Floor between a servo's motor and gears; it locates every shaft. z is from the servo's underside, x from its middle; axes lie at y 0.
- Outline 40.5 x 20.2, z 21 to 27.5; centres in 38.1 x 17.8 rooms above and below. Screws 2 mm at (±17.9, ±7.8).
- x -10.1: bearing, bore 6, z 27.4 to 30.9, 257 N radial. Potentiometer below: face z 22.3, shaft 3, collar 4.5 x 0.8, peg 1.2 at x -13.9, ears z 19.1, 1.7 screws at y ±6.6.
- x 0.9: bush 3.5 x 1.6, top-flange underside z 24.82; 2 mm pin stands at z 23.65.
- x 9.3: motor face z 22.3, nose 4.5, M1.6 screws y ±5.5, peg hole 1.25 at x 14.8; pinion 4.14, top z 26.4, meshes toward -x.
- x 9.9: 2 mm pin from z 27.7; gear rests at z 30.92, its 8 mm bore surrounding the support.
- 100,000 yearly, dimensions in mm.

One moulding holds a seat for every shaft, so their distances come from one tool. Glass-filled nylon gives the stiffness, and a 1.5 mm floor separates motor from gears.

The output bearing sits on a hollow post, 7.4 mm across at its foot and 5.98 mm at the seat, so the bearing slips on by hand. The potentiometer's shaft passes inside. At the foot, 257 N x 5.35 mm / 38 mm³ is 36 MPa; ribs to three walls lower it further.

The second pin stands only 0.6 mm from the motor's axis. A 7.4 mm shroud therefore arches over the motor pinion and carries the pin on its roof, inside the turning gear's bore. Its side toward the meshing wheel is open and leans 3°, so the mould's halves can shut against each other there.

A peg beside the motor's nose and a hole for the potentiometer's peg let each fit one way only. Motor screw heads are sunk 0.3 mm. Lugs below and lips above, each 1 mm high, centre the neighbouring layers.

CAD program (build123d, mm):

```python
"""Gear deck."""

from math import radians, tan
from build123d import *

LENGTH, WIDTH, CORNER_R, WALL = 40.5, 20.2, 0.5, 1.2
DECK_Z = 21.0
COVER_Z = 27.5
ROOM_L, ROOM_W = LENGTH - 2 * WALL, WIDTH - 2 * WALL
DRAFT = 0.6
LEAD_IN = 0.3
INSIDE_R = 0.3
SCREW_X, SCREW_Y = 17.9, 7.8
CORNERS = [(i * SCREW_X, j * SCREW_Y) for i in (-1, 1) for j in (-1, 1)]
SCREW_HOLE_D = 2.3
SCREW_BOSS_D = 4.2
LUG_T, LUG_H = 0.9, 1.0  # lugs and lips that locate each layer in the next
LUG_PLAY, PILOT_PLAY = 0.1, 0.05  # of the lugs in the extruded shell; of lips and pilots in a moulding
SIDE_LUG_XS, END_LUG_Y, LUG_L = (-14.0, -2.5), 4.7, 1.2
STAGE_1 = (0.3, 11, 45, 0.02, 0.045)
STAGE_3, STAGE_4 = (0.4, 10, 35, 0.01, 0.03), (0.5, 11, 33, 0.01, 0.01)


def centre_distance(stage):
    return stage[0] * (stage[1] + stage[2]) / 2


OUTPUT_X = -10.1
CENTRE_X = OUTPUT_X + centre_distance(STAGE_4)
SECOND_X = CENTRE_X + centre_distance(STAGE_3)
MOTOR_X = CENTRE_X + centre_distance(STAGE_1)
END_PLAY, GEAR_GAP = 0.08, 0.6  # at each thrust face; between gears that overlap, which keep 0.29 at the ends of their play
SEAT_GAP = 0.1
WHEEL_1_T = 1.0
WHEEL_2_T = 1.5
OUTPUT_T = 4.0
WHEEL_1_Z = 25.2
WHEEL_2_Z = WHEEL_1_Z + WHEEL_1_T + GEAR_GAP
OUTPUT_Z = WHEEL_2_Z + WHEEL_2_T + GEAR_GAP
WHEEL_3_Z = OUTPUT_Z + OUTPUT_T + GEAR_GAP
HAT_ROOF_T = 1.9
HAT_H = WHEEL_3_Z - GEAR_GAP - WHEEL_2_Z
PINION_2_Z = WHEEL_2_Z + HAT_H - HAT_ROOF_T
PIN_D = 2.0
BUSH_D = 3.5
BUSH_L = 1.6
BUSH_FLANGE_T = 0.3
BUSH_CHAMFER = 0.2
BUSH_BOSS_D = 5.8
PLASTIC_PRESS = 0.04
PLASTIC_SLIP = 0.02
BUSH_SEAT_D = BUSH_D - PLASTIC_PRESS
DECK_BUSH_Z = WHEEL_1_Z - END_PLAY - BUSH_FLANGE_T
CENTRE_PIN_Z = 23.65
SECOND_PIN_Z = 27.7
PIN_PAD_D = 1.5
BEARING_BORE = 6.0
LOWER_W = 3.5
POST_SEAT_D = BEARING_BORE - PLASTIC_SLIP
HUB_H = 1.5
LOWER_BEARING_Z = OUTPUT_Z - HUB_H
FLOOR_Z, FLOOR_T, LIP_END_GAP = 22.3, 1.5, 0.4
FLOOR_TOP = FLOOR_Z + FLOOR_T
SHROUD_D, SHROUD_ROOF_Z, SHROUD_FLAT, PIN_BOSS_D = 7.4, 26.7, 1.8, 4.4
SHUT_OFF = 3  # degrees that the shroud's open side leans, where the mould's halves meet
POST_D, POST_BORE_D, POST_RIB_T = 7.4, 3.35, 1.2  # lower bearing's post
POST_TOP = LOWER_BEARING_Z + LOWER_W - SEAT_GAP
MOTOR_NOSE_D = 4.5
PEG_D, PEG_H, MOTOR_PEG_X, POT_PEG_X = 1.2, 0.6, 5.5, -3.8  # with these pegs, motor and potentiometer seat one way round only
MOTOR_SCREW_Y = 5.5
MOTOR_SCREW_HOLE_D = 1.8
MOTOR_SCREW_SINK_D, MOTOR_SCREW_Z = 3.4, FLOOR_TOP - 0.3  # heads sunk for 1.8 mm of thread
POT_COLLAR_D = 4.5
POT_COLLAR_H = 0.8
POT_EAR_Y = 6.6
POT_EAR_Z = FLOOR_Z - 3.2
POT_BOSS_D = 3.6
POT_SCREW_HOLE_D = 1.9
POT_PILOT_D = 1.4
POT_PILOT_L = 4.2
ON_FLOOR, HANGING = (Align.CENTER, Align.CENTER, Align.MIN), (Align.CENTER, Align.CENTER, Align.MAX)


def level(z):
    return Plane.XY.offset(z)


def lean(height):
    """What the draft takes off a side over this height."""
    return height * tan(radians(DRAFT))


def drafted(plan, z0, z1):
    """The plan drawn from z0 to z1, narrowing by the mould's draft."""
    with BuildPart() as body:
        with BuildSketch(level(z0)):
            add(plan)
        extrude(amount=z1 - z0)
        walls = body.faces().filter_by(Plane.XY, reverse=True)
        draft(walls, level(z0), DRAFT if z1 > z0 else -DRAFT)
    return body.part


def hollow(plan, mouth_z, floor_z):
    """A moulded room: drafted from its mouth, and rounded where its walls meet its floor."""
    with BuildPart() as room:
        add(drafted(plan, mouth_z, floor_z))
        fillet(room.edges().group_by(Axis.Z)[-1 if floor_z > mouth_z else 0], INSIDE_R)
    return room.part


def rim_at(part, z, radius, x=0.0, y=0.0):
    """The circular edges of this radius about (x, y) at height z."""
    return part.edges().filter_by(GeomType.CIRCLE).filter_by(
        lambda e: abs(e.radius - radius) < 0.06 and (e.arc_center - Vector(x, y, z)).length < 0.01)


def outer_edges(part, z):
    """The edges at height z that lie along the case's walls."""
    flat = part.edges().filter_by(lambda e: all(abs(v.Z - z) < 0.01 for v in e.vertices()))
    return flat.filter_by(lambda e: abs(e.center().X) > ROOM_L / 2 - 2 * LUG_PLAY or abs(e.center().Y) > ROOM_W / 2 - 2 * LUG_PLAY)


def lug_plan():
    """The lugs of deck and bottom cover that enter the shell."""
    with BuildSketch() as plan:
        with Locations(*[(x, 0) for x in SIDE_LUG_XS]), GridLocations(0, ROOM_W - 2 * LUG_PLAY - LUG_T, 1, 2):
            Rectangle(LUG_L, LUG_T)
        with GridLocations(ROOM_L - 2 * LUG_PLAY - LUG_T, 2 * END_LUG_Y, 2, 2):
            Rectangle(LUG_T, LUG_L)
    return plan.sketch


def lug_roots(more=0.0):
    """The ribs that carry those lugs on the walls."""
    with BuildSketch() as plan:
        with Locations(*[(x, 0) for x in SIDE_LUG_XS]), GridLocations(0, ROOM_W - 2 * LUG_PLAY, 1, 2):
            Rectangle(LUG_L + more, 2 * LUG_T + more)
        with GridLocations(ROOM_L - 2 * LUG_PLAY, 2 * END_LUG_Y, 2, 2):
            Rectangle(2 * LUG_T + more, LUG_L + more)
    return plan.sketch


def room_plan(wall=WALL, boss_r=SCREW_BOSS_D / 2):
    """The room inside a case part, less the screw bosses in its corners."""
    with BuildSketch() as plan:
        Rectangle(LENGTH - 2 * wall, WIDTH - 2 * wall)
        with GridLocations(2 * SCREW_X + SCREW_BOSS_D, 2 * SCREW_Y + SCREW_BOSS_D, 2, 2):
            RectangleRounded(2 * SCREW_BOSS_D, 2 * SCREW_BOSS_D, boss_r, mode=Mode.SUBTRACT)
        fillet([v for v in plan.vertices() if abs(v.X) > SCREW_X + 0.1 or abs(v.Y) > SCREW_Y + 0.1], CORNER_R)
    return plan.sketch


def shroud_window():
    """The plane of the shroud's open side; the shroud lies on top of it."""
    return Plane((SECOND_X - SHROUD_FLAT, 0, SHROUD_ROOF_Z + WALL), z_dir=(1, 0, -tan(radians(SHUT_OFF))))


with BuildPart() as deck:
    # Black band, hollow below the floor and above it
    with BuildSketch(mode=Mode.PRIVATE) as outline:
        RectangleRounded(LENGTH, WIDTH, CORNER_R)
    add(drafted(outline.sketch, COVER_Z, DECK_Z))
    add(hollow(room_plan(), DECK_Z, FLOOR_Z), mode=Mode.SUBTRACT)
    with BuildSketch(level(FLOOR_TOP)):
        add(room_plan(WALL + PILOT_PLAY + LUG_T, WALL))
    extrude(amount=COVER_Z - FLOOR_TOP, mode=Mode.SUBTRACT)
    fillet(deck.faces().filter_by(Plane.XY).filter_by_position(Axis.Z, FLOOR_TOP - 0.01, FLOOR_TOP + 0.01)[0].edges(), INSIDE_R)
    # Lugs into the shell and lips into the top cover
    with BuildSketch(level(DECK_Z)):
        add(lug_roots())
    extrude(amount=FLOOR_Z - DECK_Z)
    with BuildSketch(level(DECK_Z)):
        add(lug_plan())
    extrude(amount=-LUG_H)
    chamfer(outer_edges(deck, DECK_Z - LUG_H), LEAD_IN)
    with BuildSketch(level(COVER_Z)):
        with GridLocations(0, ROOM_W - 2 * PILOT_PLAY - LUG_T, 1, 2):
            Rectangle(2 * (SCREW_X - LIP_END_GAP) - SCREW_BOSS_D, LUG_T)
        with GridLocations(ROOM_L - 2 * PILOT_PLAY - LUG_T, 0, 2, 1):
            Rectangle(LUG_T, 2 * (SCREW_Y - LIP_END_GAP) - SCREW_BOSS_D)
    extrude(amount=LUG_H)
    chamfer(outer_edges(deck, COVER_Z + LUG_H), LEAD_IN)
    # Hollow post that carries the lower bearing, braced to three walls
    with BuildSketch(Plane.XZ.shift_origin((OUTPUT_X, 0, 0))):
        foot, seat, shoulder = POST_D / 2, POST_SEAT_D / 2, LOWER_BEARING_Z
        Polygon((0, FLOOR_TOP), (foot, FLOOR_TOP), (foot - lean(shoulder - FLOOR_TOP), shoulder), (seat, shoulder),
                (seat, POST_TOP - LEAD_IN), (seat - LEAD_IN, POST_TOP), (0, POST_TOP), align=None)
    revolve(axis=Axis((OUTPUT_X, 0, 0), (0, 0, 1)))
    with BuildSketch(level(FLOOR_TOP)):
        with Locations((OUTPUT_X, 0)):
            Rectangle(POST_RIB_T, ROOM_W - LUG_T)
            Rectangle((ROOM_L - LUG_T) / 2 + OUTPUT_X, POST_RIB_T, align=(Align.MAX, Align.CENTER))
    extrude(amount=LOWER_BEARING_Z - GEAR_GAP - FLOOR_TOP)
    with Locations((OUTPUT_X, 0, FLOOR_Z)):
        Cone(POST_BORE_D / 2, POST_BORE_D / 2 - lean(POST_TOP - FLOOR_Z), POST_TOP - FLOOR_Z, align=ON_FLOOR, mode=Mode.SUBTRACT)
    # Shroud over the motor pinion, open toward wheel 1; the second pin stands on its roof
    with BuildSketch(mode=Mode.PRIVATE) as shroud:
        with Locations((SECOND_X, 0)):
            Circle(SHROUD_D / 2)
    split(drafted(shroud.sketch, FLOOR_TOP, SHROUD_ROOF_Z + WALL), shroud_window(), mode=Mode.ADD)
    with BuildSketch(level(SHROUD_ROOF_Z + WALL)):
        with Locations((SECOND_X, 0)):
            Circle(PIN_BOSS_D / 2)
        with Locations((SECOND_X - SHROUD_FLAT, 0)):
            Rectangle(SHROUD_D, SHROUD_D, align=(Align.MAX, Align.CENTER), mode=Mode.SUBTRACT)
    extrude(amount=PINION_2_Z - END_PLAY - SHROUD_ROOF_Z - WALL)
    with Locations((MOTOR_X, 0, FLOOR_Z)):
        Cylinder((MOTOR_NOSE_D + PILOT_PLAY) / 2, SHROUD_ROOF_Z - FLOOR_Z, align=ON_FLOOR, mode=Mode.SUBTRACT)
    with Locations((SECOND_X, 0, PINION_2_Z - END_PLAY)):
        CounterSinkHole(PIN_D / 2, PIN_D / 2 + BUSH_CHAMFER, PINION_2_Z - END_PLAY - SECOND_PIN_Z, 90)
    # Seat of the centre pin's bush, with a pad for the pin to stand on
    with Locations((CENTRE_X, 0, FLOOR_TOP)):
        Cylinder(BUSH_BOSS_D / 2, DECK_BUSH_Z - FLOOR_TOP, align=ON_FLOOR)
    with Locations((CENTRE_X, 0, DECK_BUSH_Z)):
        Cylinder(BUSH_SEAT_D / 2, BUSH_L + SEAT_GAP, align=HANGING, mode=Mode.SUBTRACT)
    with Locations((CENTRE_X, 0, FLOOR_Z)):
        Cylinder(PIN_PAD_D / 2, CENTRE_PIN_Z - FLOOR_Z, align=ON_FLOOR)
    chamfer(rim_at(deck, DECK_BUSH_Z, BUSH_SEAT_D / 2, CENTRE_X), BUSH_CHAMFER)
    # Potentiometer's pilot and screw bosses
    with Locations((OUTPUT_X, 0, POT_EAR_Z)), GridLocations(0, 2 * POT_EAR_Y, 1, 2):
        Cylinder(POT_BOSS_D / 2, FLOOR_Z - POT_EAR_Z, align=ON_FLOOR)
    with Locations(level(POT_EAR_Z).reverse()), Locations((OUTPUT_X, 0)), GridLocations(0, 2 * POT_EAR_Y, 1, 2):
        CounterSinkHole(POT_PILOT_D / 2, POT_SCREW_HOLE_D / 2, POT_PILOT_L, 90)
    with Locations((OUTPUT_X, 0, FLOOR_Z)):
        Cylinder((POT_COLLAR_D + PILOT_PLAY) / 2, POT_COLLAR_H + SEAT_GAP, align=ON_FLOOR, mode=Mode.SUBTRACT)
    chamfer(rim_at(deck, FLOOR_Z, POT_COLLAR_D / 2, OUTPUT_X) + rim_at(deck, FLOOR_Z, MOTOR_NOSE_D / 2, MOTOR_X), LEAD_IN)
    # A peg that clocks the motor, and the hole for the potentiometer's peg
    with Locations((MOTOR_X + MOTOR_PEG_X, 0, FLOOR_Z)):
        Cylinder(PEG_D / 2, PEG_H, align=HANGING)
    chamfer(rim_at(deck, FLOOR_Z - PEG_H, PEG_D / 2, MOTOR_X + MOTOR_PEG_X), BUSH_CHAMFER)
    with Locations((OUTPUT_X + POT_PEG_X, 0, FLOOR_Z)):
        Cylinder((PEG_D + PILOT_PLAY) / 2, PEG_H + SEAT_GAP, align=ON_FLOOR, mode=Mode.SUBTRACT)
    # Holes for the motor screws and the case screws
    with Locations((MOTOR_X, 0, FLOOR_TOP)), GridLocations(0, 2 * MOTOR_SCREW_Y, 1, 2):
        Cylinder(MOTOR_SCREW_HOLE_D / 2, FLOOR_T, align=HANGING, mode=Mode.SUBTRACT)
        Cylinder(MOTOR_SCREW_SINK_D / 2, FLOOR_TOP - MOTOR_SCREW_Z, align=HANGING, mode=Mode.SUBTRACT)
    with Locations(level(COVER_Z)), Locations(*CORNERS):
        Hole(SCREW_HOLE_D / 2, COVER_Z - DECK_Z)

result = deck.part
```
